Users bolt their own tool plates to a slide, and want each plate to come back to the same place. Four loose locating pieces go with every axis, 1,200 a year.

The slide has round seats, 9 H7 and 2.1 mm deep; the tool plates have the same, facing them. The plate must still lie flat on the slide. Separate screws hold it down, so this piece only locates. Take 400 N sideways, all on one piece. It is pushed in and pulled out by hand, often, and may lie about in a damp toolbox for months.

The two seats face each other and are 4.2 mm deep together. A length of 4 mm leaves 0.2 mm, so the piece can never hold the plate off the slide. The outside is 8.98 mm, which slides into a 9 H7 seat by hand with little play, and both ends have a 0.3 mm chamfer to start it.

It can be hollow: with a 6.4 mm bore, 31 mm² of metal is left, and 400 N makes 13 MPa in shear.

Stainless 303 doesn't rust in a toolbox and cuts cleanly, so the sleeve is turned from bar and parted off in one run.

CAD program (OpenSCAD, mm):

```openscad
// Centring sleeve. Locates a tool on the slide; it comes loose with the axis.

$fn = 96;

EDGE = 0.3;
DOWEL_SLIP = 0.02;
SLEEVE_D = 9;
SLEEVE_BORE = 6.4;
SLEEVE_L = 4;

eps = 0.01;

// A round piece with both outer edges chamfered.
module chamfered_cylinder(d, h, edge) {
    cylinder(h = edge, r1 = d / 2 - edge, r2 = d / 2);
    translate([0, 0, edge])
        cylinder(h = h - 2 * edge, d = d);
    translate([0, 0, h - edge])
        cylinder(h = edge, r1 = d / 2, r2 = d / 2 - edge);
}

module sleeve() {
    difference() {
        chamfered_cylinder(SLEEVE_D - DOWEL_SLIP, SLEEVE_L, EDGE);
        translate([0, 0, -eps])
            cylinder(h = SLEEVE_L + 2 * eps, d = SLEEVE_BORE);
    }
}

sleeve();
```
